Between a servo motor and its planetary gearbox sits a piece that joins the two and carries the bearing of the input hub. Stations run from the motor's flange face towards the output.

The motor brings a 95 mm pilot, 3 mm high, and M8 screws on a 115 mm circle at 45° that reach 10 mm past its face. The hub's clamping collar is 46 mm across, from station 3.5 to 19.5; its M6 screw lies crosswise at 9.75, 14.5 mm off the axis, and needs a key from outside. The bearing, 55 × 13 mm, lies at 22.5 to 35.5. The gear ring begins at 32 with a 70 mm bore, free up to 43.7, and has holes for four radial M5 screws at 38.5. A loose disc, 59.4 × 0.5 mm, needs a seat at 42.2. Torque reaches 9 Nm, and a 6.2 kg motor hangs on the joint.

Strength is no issue. At 35 mm radius the torque puts 9 / (4 × 0.035) = 64 N on each of four radial screws. The motor's weight, 61 N at about 85 mm behind its flange face, lies 0.124 m from the screws and bends the joint with 7.5 Nm. If the top screw alone holds this against the lower edge of the ring's bore, 70 mm away, it takes 7.5 / 0.07 = 107 N crosswise to the first force, 125 N in all; an M5 screw shears only at several kN. Aluminium saves mass and cuts fast, so I turn the piece from 6061 plate and mill its outside.

It is 100 mm square and 32 mm long, which surrounds the M8 threads, tapped 16 mm deep. The pilot recess, a 60 mm room for the collar and the bearing seat all open towards the motor, so they can be bored in one clamping. The bearing meets a 48 mm shoulder, and a groove takes its retaining ring.

On the other side a 69.96 mm spigot enters the gear ring and ends 0.3 mm before its teeth. A 60 mm recess in its end holds the disc. A hole in one side, in line with the clamping screw, lets the key in; its mouth is tapped M8 for a plug.

The model, in build123d:

```python
"""Adapter."""

from build123d import *

LEAD_IN = 0.5
K7 = 0.01
SLIP = 0.04
PITCH = {2.5: 0.45, 3: 0.5, 4: 0.7, 5: 0.8, 6: 1, 8: 1.25}
B6005 = (25, 47, 12)
B6006 = (30, 55, 13)
BORE_CLIP = {40: (42.5, 1.75, 3.9), 47: (49.5, 1.75, 4.4), 52: (55, 2, 4.7), 55: (58, 2, 5)}  # DIN 472
CLIP_PLAY = 0.1
PILOT_D, PILOT_HEIGHT, MOTOR_PCD, MOTOR_BOLT = 95, 3, 115, 8  # IEC 60072 flange FF115
ADAPTER, ADAPTER_LENGTH, ADAPTER_CORNER, ADAPTER_EDGE = 100, 32, 5, 0.6
FACE_X = 109.5
RADIAL_SCREW_X = 38.5
OUTPUT_PILOT_HEIGHT = 3
RADIAL_SCREW = (5, 12)
FACE_1 = 10
FACE_2 = 13
CARRIER_1 = 5
CARRIER_2 = 10.5
WASHER = 0.5
END_WASHER = 1
END_PLAY, FLOAT = 0.1, 0.2  # of a planet between its washers, and of the input carrier each way
SUPPORT_WASHER = (25, 35, 0.5)  # DIN 988; it also backs the output pins
BEARING_RECESS = 1.5
PRELOAD = 0.085  # each output bearing's inner ring is drawn in this far: on their press fits, the pair stands back to back under about 400 N
OUTER_BEARING_X = FACE_X + OUTPUT_PILOT_HEIGHT - BEARING_RECESS - B6005[2]
OUTPUT_CLIP_X = OUTER_BEARING_X - BORE_CLIP[47][1]
INNER_BEARING_X = OUTPUT_CLIP_X - B6005[2]
CARRIER_2_X = INNER_BEARING_X + PRELOAD - SUPPORT_WASHER[2] - CARRIER_2
PLANET_2_X = CARRIER_2_X - WASHER - END_PLAY / 2 - FACE_2
PIN_2_X = PLANET_2_X - END_PLAY / 2 - END_WASHER
CARRIER_1_X = PIN_2_X - FLOAT - CARRIER_1
PLANET_1_X = CARRIER_1_X - WASHER - END_PLAY / 2 - FACE_1
PIN_1_X = PLANET_1_X - END_PLAY / 2 - END_WASHER
TEETH_X = PLANET_1_X - 0.3
DISC = 0.5
DISC_SEAT_D = 60
DISC_X = PIN_1_X - FLOAT - DISC
SPIGOT_D = 70
SPIGOT_END_X = TEETH_X - 0.3
INPUT_BEARING_X, CLAMP_ROOM_D, INPUT_SHOULDER_D = 22.5, 60, 48
CLAMP_SCREW_X = 9.75
CLAMP_SCREW_R = 14.5
CLAMP_CUT_X = 17.5
ACCESS_THREAD = 8
ACCESS_TAPPED = 11
INPUT_SEAT_END = INPUT_BEARING_X + B6006[2]
ADAPTER_SPIGOT = [(SPIGOT_D - SLIP, ADAPTER_LENGTH), (SPIGOT_D - SLIP, SPIGOT_END_X, LEAD_IN)]
ADAPTER_BORE = [(PILOT_D, 0, LEAD_IN), (PILOT_D, PILOT_HEIGHT + 0.5), (CLAMP_ROOM_D, PILOT_HEIGHT + 0.5, LEAD_IN), (CLAMP_ROOM_D, CLAMP_CUT_X), (B6006[1] - K7, CLAMP_CUT_X, LEAD_IN),
                (B6006[1] - K7, INPUT_SEAT_END), (INPUT_SHOULDER_D, INPUT_SEAT_END), (INPUT_SHOULDER_D, SPIGOT_END_X)]
DISC_SEAT = [(INPUT_SHOULDER_D - 4, DISC_X), (DISC_SEAT_D, DISC_X), (DISC_SEAT_D, SPIGOT_END_X)]
ADAPTER_GROOVE = (BORE_CLIP[55][0], INPUT_BEARING_X - BORE_CLIP[55][1] - CLIP_PLAY, BORE_CLIP[55][1] + CLIP_PLAY)
MOTOR_BOLT_HOLE = (MOTOR_BOLT, 16)
DOWN = (Align.CENTER, Align.CENTER, Align.MAX)
CUT = Mode.SUBTRACT


def section(outside, inside=None):
    """The half section between two outlines, to be revolved about Z; without an inner one it reaches the axis."""
    points = [*outside, *reversed(inside or [(0, outside[0][1]), (0, outside[-1][1])])]
    with BuildSketch(Plane.XZ) as half:
        Polygon(*[(d / 2, z) for d, z, *_ in points], align=None)
        for d, z, *edge in points:
            if any(edge):
                corner = half.vertices().sort_by_distance((d / 2, z, 0))[0]
                (chamfer if edge[0] > 0 else fillet)(corner, abs(edge[0]))
    return half.sketch


def bored(outline):
    """What a boring tool takes away inside an outline; a broken first or last corner opens onto an end face."""
    low, high = outline[0], outline[-1]
    start = [(low[0] + 4, low[1] - 2), (low[0] + 4, low[1])] if len(low) > 2 else []
    end = [(high[0] + 4, high[1]), (high[0] + 4, high[1] + 2)] if len(high) > 2 else []
    return section([*start, *outline, *end])


def groove(floor, z, width, towards):
    return section([(floor, z), (floor, z + width)], [(towards, z), (towards, z + width)])


def tap_drill(thread):
    return round(thread - PITCH[thread] + 0.01, 1)


def drilled_depth(thread, length):
    return length + 1.5 * PITCH[thread] + 0.2


def tapped(thread, length):
    """A blind tapped hole from z = 0 downward, with the drill's run-on."""
    core, deep = tap_drill(thread), drilled_depth(thread, length)
    with BuildPart() as hole:
        revolve(section([(0, -deep - 0.3 * core), (core, -deep), (core, -length), (thread, -length), (thread, 0)], [(0, 0)]), Axis.Z)
    return hole.part


ACCESS = Plane((ADAPTER / 2, CLAMP_SCREW_R, CLAMP_SCREW_X), z_dir=(1, 0, 0))


def radial_places(radius, z):
    return [Rot(0, 0, 90 * k) * Plane((radius, 0, z), z_dir=(1, 0, 0)).location for k in range(4)]


with BuildPart() as adapter:
    with BuildSketch():
        Rectangle(ADAPTER, ADAPTER)
        chamfer(vertices(), ADAPTER_CORNER)
    extrude(amount=ADAPTER_LENGTH)
    chamfer(adapter.edges().filter_by(Plane.XY), ADAPTER_EDGE)
    revolve(section(ADAPTER_SPIGOT), Axis.Z)
    revolve(bored(ADAPTER_BORE), Axis.Z, mode=CUT)
    revolve(bored(DISC_SEAT), Axis.Z, mode=CUT)
    revolve(groove(*ADAPTER_GROOVE, 0), Axis.Z, mode=CUT)
    with Locations(Plane.YX), PolarLocations(MOTOR_PCD / 2, 4, 45):
        add(tapped(*MOTOR_BOLT_HOLE), mode=CUT)
    with Locations(radial_places(SPIGOT_D / 2, RADIAL_SCREW_X)):
        Cylinder(RADIAL_SCREW[0] / 2, (SPIGOT_D - INPUT_SHOULDER_D) / 2 + 1, align=DOWN, mode=CUT)
    with Locations(ACCESS):
        Cylinder(ACCESS_THREAD / 2, ACCESS_TAPPED, align=DOWN, mode=CUT)
        Cylinder(tap_drill(ACCESS_THREAD) / 2, ADAPTER / 2, align=DOWN, mode=CUT)

result = adapter.part
```
